Please design a filler that keeps weld spatter and grit out of a well in the robot's base. The well is a milled slot with round ends, 90.6 long and 20.6 wide. A steel finger stands in its middle, 24 along the slot and 20 across, and leaves an equal opening on each side. One filler goes into each opening, so we need 800 a year.

Measured down from the well's mouth, screw heads begin at 44. From the mouth upward, a rubber pad covers each side of the finger, so stay below the mouth. In an overrun the finger bends up to 25 mm along the slot, and the filler must not hold it back. The screws below have to stay accessible for a change of the finger.

It has to seal lightly and crush when the finger bends, so a soft closed-cell foam suits it better than rubber or a rigid cap. I use EPDM foam, laser-cut from 10 mm sheet, which needs no mould.

The outline follows the opening: a flat end against the finger and a round end of radius 11 in the well's 10.3. That is 0.7 of squeeze all round. The piece is 34 long for an opening of 33.3, so it is pressed lengthwise too.

At 10 thick and set 1 below the mouth, it stays clear of the pads and far above the screw heads. A little glue on the finger keeps it from working out, and it can be torn away when the finger is changed.

The part in CadQuery (millimetres):

```python
"""Well plug. The origin lies in the finger's middle, level with the plug's underside, 11 below the well's mouth; x runs along the slot, z up."""

import cadquery as cq

STOP_THICK = 20
STOP_HALF = 45
STOP_FINGER = 12
STOP_ENDS = (STOP_THICK / 2 - STOP_HALF, STOP_HALF - STOP_THICK / 2)
WELL_PLUG_THICK = 10  # foam keeps spatter out of the well, on both sides of the finger
WELL_PLUG_HALF = STOP_THICK / 2 + 1

result = (
    cq.Workplane("XY")
    .moveTo(STOP_FINGER, WELL_PLUG_HALF)
    .lineTo(STOP_FINGER, -WELL_PLUG_HALF)
    .lineTo(STOP_ENDS[1], -WELL_PLUG_HALF)
    .threePointArc((STOP_ENDS[1] + WELL_PLUG_HALF, 0), (STOP_ENDS[1], WELL_PLUG_HALF))
    .close()
    .extrude(WELL_PLUG_THICK)
)
```
